- Rear part of a kiosk's counter; carries an espresso machine (58 kg) and an ice maker (45 kg).
- Datum: kiosk's centreline (x) and front (y), in mm.
- Rests on 40 mm rails centred at y 1,477 and 1,938.5, and x ±920. The front counter plate, 2 mm thick, meets it at y 1,477.
- Outer sheets: inner faces at x ±998.5 and y 1,998.5, inner corner radius 68.5.
- Tubes through it: 40 × 30 at (±920, 1,943.5); 30 × 40 at y 1,476.5 and x −915, −730, −400, 400, 833, 915.
- M6 feet: x ±265, y 1,575 and 1,865; x 460 and 780, y 1,560 and 1,870.
- 48 mm grommets at (0, 1,890) and (620, 1,890); 20 mm at (858, 1,560), (±845, 1,972) and (230, 1,972).
- Indoors, splashes; 100 a year.

The shelf has to be flush with the 2 mm counter plate in front, so it is 2 mm S235 too, cut by laser in one piece and powder coated after welding. It is 1,997 wide and 521.5 deep, with 68.5 mm rear corners that fill the outer sheets.

Each tube gets a cut-out 1 mm larger than itself, which lets the tubes drop through the plate. The six tubes at the seam leave notches in the front edge. Feet get 6.6 mm holes, so the appliances are screwed from below.

The feet stand between the rails, and that decides the strength. An espresso foot brings 142 N, 78 mm from the front rail's edge. A strip 300 mm wide then bends with about 10 N m, or 52 MPa. The sheet is strong enough but can sag by 2 to 3 mm at the feet, so positions on the machine should be set after it has been filled.

The model, in FreeCAD:

```python
"""Rear shelf."""

import FreeCAD as App
import Part
from FreeCAD import Vector

WIDTH = 2000  # the plan is square
CORNER = 70
SHEET = 1.5  # skins, posts, fascias, the cabinet's doors
PLATE = 2  # floor and counter
HALF = WIDTH / 2
PLINTH_IN = 40
PARTITION_Y = 1455
OPENINGS = ((-715, -415, 1625), (-385, 385, 1735), (415, 818, 1897))  # left edge, right edge, top: an empty bay, and those of the espresso machine and the ice dispenser
TUBE = 40
TUBE_SLIM = 30
FRAME_X, FRAME_Y = 920, PLINTH_IN + SHEET  # middle of the side rails, front of the frame
SEAM_Y = 1477  # floor and counter are parted over this rail
POSTS = [(side * way * FRAME_X, HALF - way * (HALF - FRAME_Y - TUBE_SLIM / 2)) for way in (1, -1) for side in (1, -1)]
MULLION_Y = PARTITION_Y + SHEET + TUBE / 2
MULLIONS = [(x, MULLION_Y) for x in (5 - FRAME_X, OPENINGS[0][0] - TUBE_SLIM / 2, *(right + TUBE_SLIM / 2 for _, right, _ in OPENINGS), FRAME_X - 5)]
BAY_WAYS = [(x, 1972) for x in (-845, 845, 230)]
ESPRESSO_AT, ESPRESSO_FEET = (0, 1505), [(x, y) for x in (-265, 265) for y in (70, 360)]
ICE_AT, ICE_FEET = (620, 1510), [(x, y) for x in (-160, 160) for y in (50, 360)]
SHELF_WAYS = ((0, 1890), (620, 1890), (858, 1560))  # hoses and leads of espresso machine, ice dispenser and canopy
CLEAR = {2.5: 2.9, 3: 3.4, 4: 4.5, 5: 5.5, 6: 6.6, 8: 9}


def shifted(at, points):
    return [(at[0] + x, at[1] + y) for x, y in points]


UPRIGHT_CUTS = [(TUBE, TUBE_SLIM, POSTS), (TUBE_SLIM, TUBE, MULLIONS)]


def rounded_box(x, y, w, h, r, t):
    """A box with rounded upright edges, its base centred on (x, y, 0)."""
    box = Part.makeBox(w, h, t, Vector(x - w / 2, y - h / 2, 0))
    return box.makeFillet(r, [e for e in box.Edges if e.BoundBox.ZLength > t / 2])


def deck(front, holes, tubes=(), t=PLATE, inset=SHEET, seam=SEAM_Y):
    """The front or the rear part of a plate that fills the booth's plan; holes are (diameter, points), and the frame's tubes pass through it."""
    plate = rounded_box(0, HALF, WIDTH - 2 * inset, WIDTH - 2 * inset, CORNER - inset, t)
    plate = plate.cut(Part.makeBox(WIDTH, WIDTH, t + 2, Vector(-HALF, seam if front else seam - WIDTH, -1)))
    cuts = []
    for d, points in holes:
        for x, y in points:
            cuts.append(Part.makeCylinder(d / 2, t + 2, Vector(x, y, -1)))
    for w, h, points in tubes:
        for x, y in points:
            cuts.append(rounded_box(x, y, w + 1, h + 1, 2, t + 2).translated(Vector(0, 0, -1)))
    return plate.cut(cuts).removeSplitter()


def make_rear_shelf():
    feet = shifted(ESPRESSO_AT, ESPRESSO_FEET) + shifted(ICE_AT, ICE_FEET)
    return deck(False, [(CLEAR[6], feet), (48, SHELF_WAYS[:2]), (20, [SHELF_WAYS[2], *BAY_WAYS])], UPRIGHT_CUTS)


result = make_rear_shelf()
Part.show(result)
```
